This is the visible foot of a giant insect, soft to the touch and outdoors all season, and 180 are made a year. It surrounds a 12 mm steel rod that carries all the load: its first 38 mm are glued into the heel and stay bare, from the heel's face the rod runs straight for 20 mm, then bends down on a 700 mm radius through 19°, and its last 14 mm stay bare for a claw. The heel's cover ends in a round face 42 mm in diameter and the claw begins at 30 mm, and the foot should look jointed like an insect's.

Since the rod takes the load, the foot only needs shape and a soft surface. I mould foam directly round the rod. There is no seam to glue, and the foam cannot turn or slide off the curved core.

The body follows the rod's centre line for 252 mm and tapers from 21 to 15 mm radius, so it meets heel and claw without a step. At least 8 mm of foam covers the steel everywhere.

Ten ring grooves, 1.5 mm deep and evenly spaced along the arc, suggest the joints. They are rounded and shallow, so the soft foam springs out of a two-part mould and the brushed skin covers them without a break.

The same foot serves all six legs.

The model, in build123d:

```python
"""Foot."""

import math
from functools import cache
from build123d import *

FOOT_ROD_D = 12
FOOT_STRAIGHT, FOOT_ARCH_R, FOOT_ARCH = 20, 700, 19
FOOT_ROOT_R, FOOT_TIP_R = 21, 15
FOOT_RINGS, RING_R, RING_DEPTH = 10, 3, 1.5
FOOT_ROD_IN = 38
FOOT_ROD_OUT = 14
Z = Vector(0, 0, 1)


def spot(place, x=0, y=0, z=0):
    return (place * Pos(x, y, z)).position


def arch(part):
    """A place on the foot's centre line, x along it."""
    return Pos(FOOT_STRAIGHT, -FOOT_ARCH_R) * Rot(0, 0, -FOOT_ARCH * part) * Pos(0, FOOT_ARCH_R)


def bent_line(corners):
    """Straights through (x, y, bend radius), rounded at each corner."""
    points, edges = [Vector(x, y) for x, y, _ in corners], []
    here = points[0]
    for a, b, c, (_, _, r) in zip(points, points[1:], points[2:], corners[1:]):
        come, go = (b - a).normalized(), (c - b).normalized()
        reach = r * math.tan(math.radians(come.get_angle(go)) / 2)
        edges += [Edge.make_line(here, b - come * reach), Edge.make_tangent_arc(b - come * reach, come, b + go * reach)]
        here = b + go * reach
    return Wire([*edges, Edge.make_line(here, points[-1])])


def bent(corners, d, wall=None):
    path = bent_line(corners)
    with BuildPart() as wire:
        with BuildSketch(Plane(path @ 0, x_dir=Z, z_dir=path % 0)):
            Circle(d / 2)
            if wall:
                Circle(d / 2 - wall, mode=Mode.SUBTRACT)
        sweep(path=path)
    return wire.part


FOOT_CORNER = FOOT_STRAIGHT + FOOT_ARCH_R * math.tan(math.radians(FOOT_ARCH / 2))
FOOT_LINE = [(-FOOT_ROD_IN, 0, 0), (FOOT_CORNER, 0, FOOT_ARCH_R), (*tuple(spot(arch(1), FOOT_ROD_OUT))[:2], 0)]


@cache
def make_foot_rod():
    return bent(FOOT_LINE, FOOT_ROD_D)


def hollowed(outside, voids):
    with BuildPart() as cover:
        add(outside)
        for void in voids:
            add(void, mode=Mode.SUBTRACT)
    return cover.part


@cache
def foot_outside():
    stations = [(Pos(0, 0), FOOT_ROOT_R), *((arch(k / 6), FOOT_ROOT_R - (FOOT_ROOT_R - FOOT_TIP_R) * (k / 6) ** 1.4) for k in range(7))]
    with BuildPart() as foot:
        for place, r in stations:
            with BuildSketch(Plane(place * Plane.YZ.location)):
                Circle(r)
        loft()
        for k in range(FOOT_RINGS):
            part = k / FOOT_RINGS
            with Locations(arch(part) * Plane.YZ.location * Rot(0, 0, 200)):
                Torus(FOOT_ROOT_R - (FOOT_ROOT_R - FOOT_TIP_R) * part**1.4 + RING_R - RING_DEPTH, RING_R, mode=Mode.SUBTRACT)
    return foot.part


@cache
def make_foot():
    return hollowed(foot_outside(), [make_foot_rod()])


result = make_foot()
```
